A cleated belt 500 wide and 3 thick must stay centred on its conveyor. Some of the wheels that carry its bare margins therefore have to guide its edges as well.

- From the conveyor's middle: cleats end at 205, belt edge at 250. Side guards cover the belt from 245 outward, and its edge must stay under them.
- Allow the belt 3 mm of play each way.
- A sealed 6201 bearing (12 × 32 × 10) sits from 230 to 240. Behind it comes either a sleeve 18 across, or a stub with a hexagon 22 across its corners from 256.
- The axis is 25 from the belt's surface. A neighbouring wheel, 50 across, can stand 57 away, axis to axis.
- Some wheels hang down past rail flanges that begin at 266.
- Radial load: 2 × 1,200 × sin 10.25° = 427 N on a pair, 214 N each. The belt's edge also pushes outward.
- 0.25 m/s; 5 to 40 °C.
- No moulds; 720 a year.

The flange does the guiding, so its place comes first. It starts at 253, 37 from the wheel's inner face, and gives the belt its 3 mm of play. A belt pushed fully over still lies 2 mm under the opposite guard, and its cleats stay 8 mm from the wheel.

The flange stands 5 high, 2 more than the belt's thickness. At 60 across it passes a neighbouring tread with 2 mm to spare. Its flank leans 15°, so the belt's edge is led in. The wheel is 43 wide in all and ends 7 mm short of the rail flanges.

It is turned from acetal bar, with tread, flange and bearing seat in one chucking so that they run true. The seat is 0.1 tight, between a shoulder and a circlip groove. The circlip is on the cleat side, where it passes the belt's outward push to the bearing. The rear bore, 26, lets the stub's hexagon reach in.

The model, in FreeCAD:

```python
"""Guide wheel. Its flange keeps the belt's edge under the guards, and the cleats off the wheels.
z = 0 is the face toward the cleats, 216 from the conveyor's middle; z points outward."""

import math
import FreeCAD as App
import Part
from FreeCAD import Vector

BELT_W = 500
B6201 = (12, 18.4, 32, 10)
WHEEL_PRESS = 0.1
EDGE = 0.5
SHOULDER_R = 0.5
WHEEL_D = 50
WHEEL_X = 216
WHEEL_EDGE = 2
WHEEL_SEAT, WHEEL_BORE = 14, 26  # the bearing from the face toward the cleats; the rear bore
GUIDE_D, GUIDE_W, GUIDE_FLANK, GUIDE_PLAY = 60, 43, 15, 3  # a guide wheel's flange, and the belt's side play to it
BORE_GROOVE = (33.7, 1.3)
WHEEL_FLOOR = WHEEL_SEAT + B6201[3]


def turned(*points):
    """Half section of a round piece, from (diameter, z) or (diameter, z, corner radius)."""
    corners = [Vector(p[0] / 2, 0, p[1]) for p in points]
    bends = []  # start, middle and end of each rounded corner, or the sharp corner alone
    for i, p in enumerate(points):
        corner = corners[i]
        if len(p) == 2:
            bends.append([corner])
            continue
        r = p[2]
        before = (corners[i - 1] - corner).normalize()
        after = (corners[(i + 1) % len(corners)] - corner).normalize()
        half = before.getAngle(after) / 2
        start = corner + before * (r / math.tan(half))
        end = corner + after * (r / math.tan(half))
        middle = corner + (before + after).normalize() * (r / math.sin(half) - r)
        bends.append([start, middle, end])
    edges = []
    for i, bend in enumerate(bends):
        edges.append(Part.LineSegment(bends[i - 1][-1], bend[0]).toShape())
        if len(bend) == 3:
            edges.append(Part.Arc(*bend).toShape())
    return Part.Face(Part.Wire(edges))


def groove(d, size, wall):
    """Outline of a circlip's groove in the diameter d. The bearing's face lies at z = wall; the ring bears on the groove's other wall, nearer z = 0."""
    return [(d, wall - size[1]), (size[0], wall - size[1]), (size[0], wall), (d, wall)]


def belt_wheel(back):
    """Seat for a 6201, between a shoulder and a circlip; back is the outline behind the tread."""
    seat, width = B6201[2] - WHEEL_PRESS, back[-1][1]
    inside = [(seat + 1, 0), (seat, 1), *groove(seat, BORE_GROOVE, WHEEL_SEAT), (seat, WHEEL_FLOOR, SHOULDER_R), (WHEEL_BORE, WHEEL_FLOOR),
              (WHEEL_BORE, width - EDGE), (WHEEL_BORE + 2 * EDGE, width)]
    section = turned((WHEEL_D, 0, WHEEL_EDGE), *back, *inside[::-1])
    return section.revolve(Vector(0, 0, 0), Vector(0, 0, 1), 360)


root = BELT_W / 2 + GUIDE_PLAY - WHEEL_X
rim = root + (GUIDE_D - WHEEL_D) / 2 * math.tan(math.radians(GUIDE_FLANK))

result = belt_wheel([(WHEEL_D, root, SHOULDER_R), (GUIDE_D, rim, 1), (GUIDE_D, GUIDE_W - EDGE), (GUIDE_D - 2 * EDGE, GUIDE_W)])
Part.show(result)
```
